Five motor leads, each 1.3 mm across and side by side at 1.5 mm pitch, leave a die-cast cover through a notch and then bend toward the motor's rear. This piece closes the notch and protects them. Measure up from the stator face that closes the notch's open side, and out from the shaft axis. The leads' centres are 5.9 mm up. The notch is 10.4 mm wide through the wall and runs the cover's full height of 9.5 mm, so it is open at the rear too. Inside 19.4 mm radius it widens to 13 mm, up to a height of 7.6 mm, and its sides lean in by 2°. The winding's plastic wall ends at 17.9 mm and the cover's outside is at 21 mm; up to 24 mm is free. The case may reach 100 °C. Yearly need: 100,000.

EPDM stands 100 °C and is soft enough to grip the leads, so the piece is compression-moulded in it. The mould opens along the leads, which also forms their slot.

The body fills the notch and follows its 2° draft. A flange 13 mm wide and up to 1.3 mm thick sits behind the wall, with 1.3 mm of overlap on each side, so a pull on the leads can't draw it out. Its inner face is at 18.1 mm, 0.2 mm clear of the winding's wall.

One slot, 7.5 mm wide, takes all five leads. It is 1.0 mm high for the first 1.9 mm and squeezes the 1.3 mm leads by 23%. That grips them but doesn't seal: small gaps stay open between the round leads. From there its rear side flares by 2 mm, so the leads bend toward the rear over a slope and not over an edge. The head stands out to 22.2 mm, which carries that slope past the metal.

CAD program (build123d, mm):

```python
"""Grommet."""

from build123d import *

SIDE = 42
BELL_H = 9.5
DRAFT_PIN = 2
STOCK = 0.5
ROOM_FLAT = 18.4
NOTCH_W, KEEPER_W, KEEPER_Y, KEEPER_H = 10.4, 13, 19.4, 7.6  # lead outlet
GROMMET_TOP, GROMMET_HEAD = 22.2, 5.5
GROMMET_SLOT, GROMMET_GRIP, GROMMET_FLARE = 1, 1.9, 2  # the slot is a quarter narrower than the leads and grips them
YOKE = 3
SLOT_BACK = SIDE / 2 - YOKE
RING_AT = 4.4
RING_T = 0.8
LEAD_PITCH = 1.5
LEADS = 5
LEAD_LEVEL = RING_AT + RING_T + 0.7


def lead_notch():
    """Way out for the leads: a notch through the wall, wider inside for the grommet's flange."""
    with BuildPart() as notch:
        with BuildSketch(Plane.XY.offset(-STOCK)):
            with Locations((0, KEEPER_Y)):
                Rectangle(KEEPER_W, YOKE, align=(Align.CENTER, Align.MAX))
        extrude(amount=STOCK + KEEPER_H, taper=DRAFT_PIN)
        with BuildSketch(Plane.XY.offset(-STOCK)):
            with Locations((0, ROOM_FLAT)):
                Rectangle(NOTCH_W, 2 * YOKE, align=(Align.CENTER, Align.MIN))
        extrude(amount=STOCK + BELL_H, taper=DRAFT_PIN)
    return notch.part


inner, width = SLOT_BACK + 0.1, LEADS * LEAD_PITCH
low, high = LEAD_LEVEL - GROMMET_SLOT / 2, LEAD_LEVEL + GROMMET_SLOT / 2
with BuildPart() as grommet:
    add(lead_notch())
    with BuildSketch(Plane.YZ):
        Polygon((inner, 0), (SIDE / 2, 0), (SIDE / 2, BELL_H - GROMMET_HEAD), (GROMMET_TOP, BELL_H - GROMMET_HEAD),
                (GROMMET_TOP, BELL_H), (inner, BELL_H), align=None)
    extrude(amount=KEEPER_W, both=True, mode=Mode.INTERSECT)
    with BuildSketch(Plane.YZ):
        Polygon((inner, low), (GROMMET_TOP, low), (GROMMET_TOP, high + GROMMET_FLARE), (inner + GROMMET_GRIP, high), (inner, high), align=None)
    extrude(amount=width / 2, both=True, mode=Mode.SUBTRACT)

result = grommet.part
```
